- Protects gun butts and the painted floor of a gun cabinet's gun bay.
- Datum: x from the bay's left wall, y from the cabinet's front. The right wall is at x = 191.5 and the back at y = 297.
- Plastic foot stems, 7.8 mm wide, stand 3 mm above the floor at x = 169, y = 24 and 276.
- The hinge socket and sill fittings occupy the floor's front up to y = 26.
- A floor anchor with a 30 mm washer may be fitted at x = 113, y = 250, and should be hidden.
- Three guns of 5 kg stand on it.
- It must lift out by hand for access to the anchor.
- 1,200 a year; dry rooms, some gun oil.

Felt is soft on wooden butts, lies flat without glue and folds enough to go in through the door. I choose 3 mm, level with the top of the foot's stem, so a butt does not stand on a plastic point.

The mat is 189.5 × 263 mm. That leaves 1 mm at each side wall and 2 mm at the back, and it starts at y = 32, behind the front stem and the hinge fittings. A 10 mm hole clears the rear stem. There is no hole for the anchor: the felt covers its head, at the cost of a bump.

It is die cut, since a steel-rule die for a soft sheet is cheap at 1,200 a year. The corners have a 1 mm radius.

CAD program (OpenSCAD, mm):

```openscad
// Gun bay mat. Here x runs from the cabinet's left side, so the bay's left wall is at x = 157; y runs from the cabinet's front.

$fn = 96;

W = 350;
D = 300;
WALL = 1.5;
THIN = 1;
FOOT_INSET = 24;
REAR = D - 2 * WALL;
DIVIDER_X = 156;
MAT_T = 3;
MAT_Y = 32;
MAT_PLAY = 1;

left = DIVIDER_X + THIN;
right = W - WALL;

eps = 0.01;

difference() {
    translate([left + MAT_PLAY, MAT_Y, 0])
        linear_extrude(MAT_T)
            offset(r = 1) offset(delta = -1)
                square([right - left - 2 * MAT_PLAY, REAR - THIN - MAT_PLAY - MAT_Y]);

    translate([W - FOOT_INSET, D - FOOT_INSET, -eps])
        cylinder(d = 10, h = MAT_T + 2 * eps);
}
```
